A hanging drag chain brings cables to a carriage that rises and falls 1,850 mm, and its moving end needs an arm on the carriage's side. The carriage offers a flat pad, 60 x 60 mm, with two M8 threads 30 mm apart, one above the other. The chain's end bracket is 40 mm wide, centred 73 mm out from the pad, and takes two M6 screws 22 mm apart, level with the middle of the pad. The bracket's seat lies 38 mm along the carriage from the M8 threads. A fixed guard stands 123 mm out. The chain pulls down with roughly 30 N. Thirty a year.

Two faces at right angles are needed, one on the pad and one for the chain, so a 60 mm length of rolled angle does the job without welding or folding. The standard size is 100 x 65 x 10, so 5 mm is milled off the free edge of the shorter leg to leave 60 mm. It is sawn, milled, drilled, tapped and painted.

The 60 mm leg lies on the pad, with two 9 mm holes for the M8 screws. The 100 mm leg reaches out past the chain's bracket, which ends at 93 mm, and stays 23 mm clear of the guard. Its two M6 holes, 62 and 84 mm out, are tapped through the full 10 mm, so no nuts can shake loose.

The 30 N load acts along the leg's 60 mm height and stresses it by less than 1 MPa.

The part in FreeCAD (millimetres):

```python
"""Drag arm."""

import FreeCAD as App
import Part
from FreeCAD import Vector

X = Vector(1, 0, 0)
Y = Vector(0, 1, 0)
CLEAR = {4: 4.5, 5: 5.5, 6: 6.6, 8: 9, 10: 11, 12: 13.5, 16: 17.5}  # ISO 273 clearance holes
HALF_W = 1075
POST = (100, 200, 6)
POST_X = HALF_W - POST[0] / 2
SHIM_T = 2  # with BRACKET_PAD_T, the thickness of the carriage's pad
BEAM = (120, 180, 4)
BEAM_X = 880
BEAM_OUT = BEAM_X + BEAM[0] / 2
BRACKET_PAD_T = 10
BRACKET_X = BEAM_OUT + BRACKET_PAD_T + SHIM_T
DRAG_SCREW = (11, 53)
DRAG_ARM = (100, 60, 10)
DRAG_ARM_H = 60
DRAG_ARM_SCREW = (38, 15)


def both(size):
    return (-size, size)


def holes(d, depth, way, spots):
    return [Part.makeCylinder(d / 2, depth, Vector(*spot), way) for spot in spots]


def centred(face, length):
    return face.translated(Vector(0, 0, -length / 2)).extrude(Vector(0, 0, length))


def outline(points):
    points = [Vector(x, y, 0) for x, y in points]
    return Part.Face(Part.makePolygon(points + points[:1]))


def angle(size):
    a, b, wall = size
    return outline([(0, 0), (a, 0), (a, wall), (wall, wall), (wall, b), (0, b)])


part = centred(angle(DRAG_ARM), DRAG_ARM_H)
part = part.cut(holes(CLEAR[8], DRAG_ARM[2], X, [(0, DRAG_ARM_SCREW[0], z) for z in both(DRAG_ARM_SCREW[1])]))
part = part.cut(holes(6, DRAG_ARM[2], Y, [(POST_X - BRACKET_X + x, 0, 0) for x in both(DRAG_SCREW[0])]))

result = part
Part.show(result)
```
